- This part turns a stream of pesticide into mist by spinning at up to 20,000 rpm under a drone's nozzle.
- Datum: the end face of the motor spindle, on its axis.
- Spindle: 6 mm, with a flat 2.2 mm from the axis over its last 5 mm and an M3 thread in its end.
- Liquid comes down a 12 mm bore round the spindle, which ends 5 mm above datum. Up to 5 L/min.
- Two fixed screw heads, 5.5 mm wide, hang beside the bore, 12.5 mm from the axis. They reach down to 2 mm above datum.
- A fixed ring of teeth surrounds the part: inner radius 37.5 mm, from 3.5 mm above datum to 3 mm below.
- Motor torque: 0.12 N m steady.
- Must come off with one hand tool for cleaning.
- 12,000 a year.

Rim speed makes the drops, so the disc is as wide as the ring safely allows: 70 mm, with 2.5 mm left all round. At 20,000 rpm the rim moves at 73 m/s. A plain disc with a small hole then sees about 0.84 x 1,410 x 73² = 6.3 MPa, a tenth of acetal's strength. Acetal also takes up little water, which helps the balance, and moulds to shape without machining.

The plate is 2 mm thick. Liquid lands round a 10 mm hub that stops 1 mm below the feed bore. Eighteen ridges from 16.5 to 34 mm radius bring it up to speed and split it into even streams. They stand 2.6 mm high, so they start outside the screw heads, with 1.25 mm to spare. At 20,000 rpm (2,094 rad/s), 5 L/min of liquid would take 0.083 x 2,094 x 0.034² = 0.20 N m, but the motor gives 0.12 steadily. It holds 20,000 rpm only up to about 3 L/min; at full flow the disc slows to about 11,900 rpm, or 44 m/s at the rim, and the drops are coarser. Full speed at full flow needs a motor of at least 0.20 N m steady. That is 0.20 x 2,094 = 420 W, or over 8 A at 53 V with the motor's losses, so the nozzle's fuse (6.3 A) and plugs (8 A) must be larger too. Six low ribs stiffen the underside.

The hub's bore has a flat to match the spindle, so the screw need not carry the torque. One M3 screw from below holds the disc against the spindle's end. Rim, hub, ridges and ribs have 3° draft.

CAD program (FreeCAD, mm):

```python
"""Spray disc. z points up along the spindle; the datum, the spindle's end face, lies at z = -295."""

import math
import FreeCAD as App
import Part
from FreeCAD import Vector

DISC_D = 70
DISC_Z = -297
SPINDLE_D = 6
Z = Vector(0, 0, 1)


def tan(a):
    return math.tan(math.radians(a))


def rect(x0, x1, y0, y1, z, inset=0.0):
    """A rectangular wire at height z, drawn inset."""
    x0, x1, y0, y1 = x0 + inset, x1 - inset, y0 + inset, y1 - inset
    return Part.makePolygon([Vector(x0, y0, z), Vector(x1, y0, z), Vector(x1, y1, z), Vector(x0, y1, z), Vector(x0, y0, z)])


def pads(sides, count, z0, z1, draft):
    """A pattern of drafted pads around the z axis; they narrow from z0 to z1."""
    pad = Part.makeLoft([rect(*sides, z0), rect(*sides, z1, abs(z1 - z0) * tan(draft))], True, True)
    return [pad.rotated(Vector(0, 0, 0), Z, 360 / count * k) for k in range(count)]


def peg(z0, z1, d, draft):
    """A round boss that narrows from z0 to z1."""
    length = abs(z1 - z0)
    return Part.makeCone(d / 2, d / 2 - length * tan(draft), length, Vector(0, 0, z0), Z * math.copysign(1, z1 - z0))


SPINDLE_END = DISC_Z + 2
SPINDLE_FLAT = (-4, 2.2, -4, 4)


def spindle_end(d, top):
    end = Part.makeCylinder(d / 2, top - SPINDLE_END, Vector(0, 0, SPINDLE_END))
    flat = Part.Face(rect(*SPINDLE_FLAT, SPINDLE_END, (SPINDLE_D - d) / 2))
    return end.common(flat.extrude(Vector(0, 0, top - SPINDLE_END)))


disc = peg(DISC_Z + 2, DISC_Z, DISC_D, 3)
boss = peg(DISC_Z + 2, DISC_Z + 6, 10, 3)
vanes = pads((16.5, DISC_D / 2 - 1, -0.7, 0.7), 18, DISC_Z + 2, DISC_Z + 4.6, 3)
ribs = pads((6, 27, -0.9, 0.9), 6, DISC_Z, DISC_Z - 1.5, 3)
disc = disc.multiFuse([boss] + vanes + ribs).removeSplitter()
disc = disc.cut(spindle_end(SPINDLE_D + 0.1, DISC_Z + 7))
disc = disc.cut(Part.makeCylinder(3.3 / 2, 2, Vector(0, 0, DISC_Z)))

result = disc
Part.show(result)
```
